- Carries a row of five A4 lever-arch binders, 290 deep: 150 N, spread.
- Lies loose in a bay 475 wide. The buyer can lift it out, but it must not slide forward when a binder is pulled.
- Datum: the cabinet's front edge (y).
- A closed door's inner face is at y = 18; the back panel's face is at y = 366.5.
- Rests on four steel pins, 5 across, which stand 8 out of the side walls at y = 56 and 312. Each has a collar 8 across and 0.8 thick against the wall.
- The pins' centres are level with the shelf's underside. Binders 320 high stand below in a space of 324.
- Needed: 10,000 a year, for dry rooms.

The space below allows 4 mm for sag and clearance together. A 16 mm MDF board, 472 long and 341 deep, bends about 0.6 mm at first under 150 N at a modulus of 3,000 MPa. Under binders that stand for years, MDF creeps to about three times that, some 2 mm. This leaves 2 mm above the binders below, so plain board is enough.

The length leaves 1.5 at each end, which clears the pins' 0.8 mm collars. The depth runs from y = 24 to 365, 6 behind the door and 1.5 in front of the back.

To stop it sliding, I rout four notches into the underside, 5.8 wide and 2.5 deep. The pins' upper halves sit in them, so the underside is level with the pin centres, and the shelf has to be lifted before it moves. The notches are open at the board's ends and stop about 9 mm in. The long edges are rounded by 1 mm and the board is lacquered.

The part in OpenSCAD (millimetres):

```openscad
// Shelf, with its front edge at y = 0, which lies 24 behind the cabinet's front edge, and its underside at z = 0.

$fn = 96;

BOARD = 16;
PANEL = 3;
EDGE_R = 1;
BAY_W = 475;
BACK_Y = 368;
SYSTEM_D = 5;
ROWS = [56, 312];
SUPPORT_DEEP = 8;
SHELF_Y = 24;
SHELF_PLAY = 1.5;

notch_w = SYSTEM_D + 0.8;
notch_x = (BAY_W - SUPPORT_DEEP) / 2;

eps = 0.01;

// notches keep the shelf on its pins
module notches() {
    for (x = [-1, 1], y = ROWS)
        translate([x * notch_x, y - SHELF_Y, -eps])
            linear_extrude(SYSTEM_D / 2 + eps)
                hull()
                    for (end = [-1, 1])
                        translate([end * SUPPORT_DEEP / 2, 0])
                            circle(d = notch_w);
}

module board() {
    rotate([90, 0, 90])
        linear_extrude(BAY_W - 2 * SHELF_PLAY, center = true)
            offset(r = EDGE_R)
                offset(delta = -EDGE_R)
                    square([BACK_Y - PANEL - SHELF_Y, BOARD]);
}

difference() {
    board();
    notches();
}
```
